- Closes the rear and underside of a robot arm's hollow forearm, and stiffens its side wall.
- Datum: the elbow axis; forward, up.
- Side wall and cover stand 76.2 mm apart. This part is welded to the wall; the cover is screwed on.
- Front: a guide tube, welded on, starts 264 mm ahead; its underside is 49.2 mm below the axis. Rear: a roof sheet ends 277 mm behind, its top 190 mm up.
- Inside, to be cleared: a screw's end, 218 mm behind and 26 mm up, with a 60 mm gear on it reaching 204 mm behind; circuit boards down to 118 mm up, reaching 255 mm behind; three 12.7 mm posts for the cover's screws, two 266 mm behind, 68 and 174 mm up, and one 204 mm behind and 38 mm below the axis; a cable cassette, screwed to the side wall after welding, 11 mm deep and reaching 48.5 mm below the axis.
- A key switch, M19, 26 mm deep, faces rearward 100 mm up, 8 mm left of mid-width.
- The elbow loads the forearm with up to 850 N m when driving, and 1,180 N m in a blow. Rain. 30 a year.

Rear wall and underside could be two plates with a seam at the corner. One bent strip does both and leaves only edge welds, so I laser-cut it from 4.76 mm 5052, 76.2 mm wide, and bend it twice to an inside radius of 6 mm.

From the roof it drops straight for 126 mm, far enough for the boards and the key switch. Below that, nothing needs the corner, so the strip slants forward at 31° from upright and then turns level. The slant still passes more than 25 mm from the gear and the screw's end, and 3 mm from the lowest post.

The level part lies against the guide tube's underside and laps it by 34 mm. That gives a long weld where the forearm's load goes over into the tube. Under the elbow the level part clears the cable cassette by only 0.65 mm. Within 30 mm of the axis its seam with the side wall is therefore welded from outside, and no bead may stand proud inside.

The switch has a 19.5 mm hole in the upright part. Its body ends 256 mm behind the axis, just short of the boards and 8 mm below them.

The part in FreeCAD (millimetres):

```python
"""Forearm keel."""

import FreeCAD as App
import Part
from FreeCAD import Vector

T5 = 4.76
T8 = 7.94

GUIDE_W = 76.2
GUIDE_H = 114.3
TUBE_Z = 8
FOREARM_Y = 52
FOREARM_IN = FOREARM_Y + T8
FOREARM_OUT, TUBE_Y = FOREARM_IN + GUIDE_W, FOREARM_IN + GUIDE_W / 2
FOREARM_REAR = -282
FOREARM_FRONT = 298
FOREARM_TOP = 190
FOREARM_BOTTOM = TUBE_Z - GUIDE_H / 2 - T5
FOREARM_BEND = 6
FOREARM_KEEL = [(FOREARM_REAR, FOREARM_TOP), (FOREARM_REAR, 64), (-211, FOREARM_BOTTOM), (FOREARM_FRONT, FOREARM_BOTTOM)]
ARMING_SWITCH = Vector(FOREARM_REAR, TUBE_Y + 8, 100)  # on the rear wall, away from a disruptor's muzzle


def folded(t, radius, y0, y1, *corners):
    """A bent sheet from y0 to y1. Its metal lies left of the line through corners (x, z), and all its bends turn left."""
    right = [Vector(x, y0, z) for x, z in corners]
    ways = [(b - a).normalize() for a, b in zip(right, right[1:])]
    left = []
    for p, a, b in zip(right, ways[:1] + ways, ways + ways[-1:]):
        left.append(p + Vector(-a.z - b.z, 0, a.x + b.x) * (t / (1 + a.dot(b))))
    profile = Part.makePolygon(right + left[::-1] + right[:1])
    sheet = Part.Face(profile).extrude(Vector(0, y1 - y0, 0))
    middle = Vector(0, (y1 - y0) / 2, 0)
    for points, r in ((right, radius + t), (left, radius)):
        bends = [p + middle for p in points[1:-1]]
        edges = [e for e in sheet.Edges if any((e.CenterOfMass - p).Length < 1e-3 for p in bends)]
        sheet = sheet.makeFillet(r, edges)
    return sheet


keel = folded(T5, FOREARM_BEND, FOREARM_IN, FOREARM_OUT, *FOREARM_KEEL)
keel = keel.cut(Part.makeCylinder(19.5 / 2, T5 + 2, ARMING_SWITCH - Vector(1, 0, 0), Vector(1, 0, 0)))

result = keel
Part.show(result)
```
